- Hangs a small pilot's camera under the front edge of a drone's hub plate.
- Datum: x = 0 on the aircraft's centreline, y = 0 at the part's front face and positive to the rear, z = 0 at the plate's underside.
- Plate: M3 bolts at x = -20 and 10, y = 9. Cables pass through a 20 mm opening in the plate centred at x = 0, y = 25, which must stay clear.
- Camera yoke: flat back 35 mm wide and 19 mm high, against the front face; M3 bolts at x = ±7, z = -15.5.
- Cable clip: M3 at x = -36, z = -20.5.
- Load: 40 g centred 30 mm ahead of the face; allow ten times its weight for shocks.
- Outdoors, -15 to 40 °C. Ten a year.

Two flat faces at a right angle are a length of extruded angle. I saw it from 6061, 30 x 15 x 2 mm, drill it in a jig and anodise it. No bending or milling is needed.

The 15 mm flange goes under the plate and ends exactly where the cable opening begins. The 30 mm leg hangs down and backs the yoke over its whole height, with 5 mm to spare below.

The length is 64 mm, from x = -45 to 19. That covers the yoke on one side and leaves 7.4 mm beyond the clip's hole on the other.

Strength is no issue. Ten times the camera's weight is 3.9 N, acting 39 mm ahead of the plate bolts, or 153 N mm. Over the 38 mm³ left beside their holes that is 4 MPa. All five holes are 3.2 mm, plain clearance for M3.

The part in FreeCAD (millimetres):

```python
"""Nose angle. Its corner lies on the x axis; one leg points back, the other down."""

import FreeCAD as App
import Part
from FreeCAD import Vector

M3_CLEAR = 3.2
ARM_Z = 352
ARM = 15
HUB_T = 2
HUB_BOTTOM = ARM_Z - ARM / 2 - HUB_T
NOSE_Y, NOSE_X, NOSE_ANGLE = -86, (-45, 19), (15, 30, 2)
NOSE_BOLTS = [(-20, -77), (10, -77)]
YOKE_Z = 327
YOKE_BOLT_X = 7
CLIP_BOLT = (-36, 322)

NOSE_HOLES = [(Vector(x, y - NOSE_Y, 0), Vector(0, 0, 1)) for x, y in NOSE_BOLTS] + [
    (Vector(x, 0, z - HUB_BOTTOM), Vector(0, -1, 0))
    for x, z in [(-YOKE_BOLT_X, YOKE_Z), (YOKE_BOLT_X, YOKE_Z), CLIP_BOLT]
]

flange, face, wall = NOSE_ANGLE
points = [(0, 0), (0, -face), (wall, -face), (wall, -wall), (flange, -wall), (flange, 0)]
outline = Part.makePolygon([Vector(NOSE_X[0], y, z) for y, z in [*points, points[0]]])
angle = Part.Face(outline).extrude(Vector(NOSE_X[1] - NOSE_X[0], 0, 0))
angle = angle.cut([Part.makeCylinder(M3_CLEAR / 2, wall, point, way * -1) for point, way in NOSE_HOLES])

result = angle
Part.show(result)
```
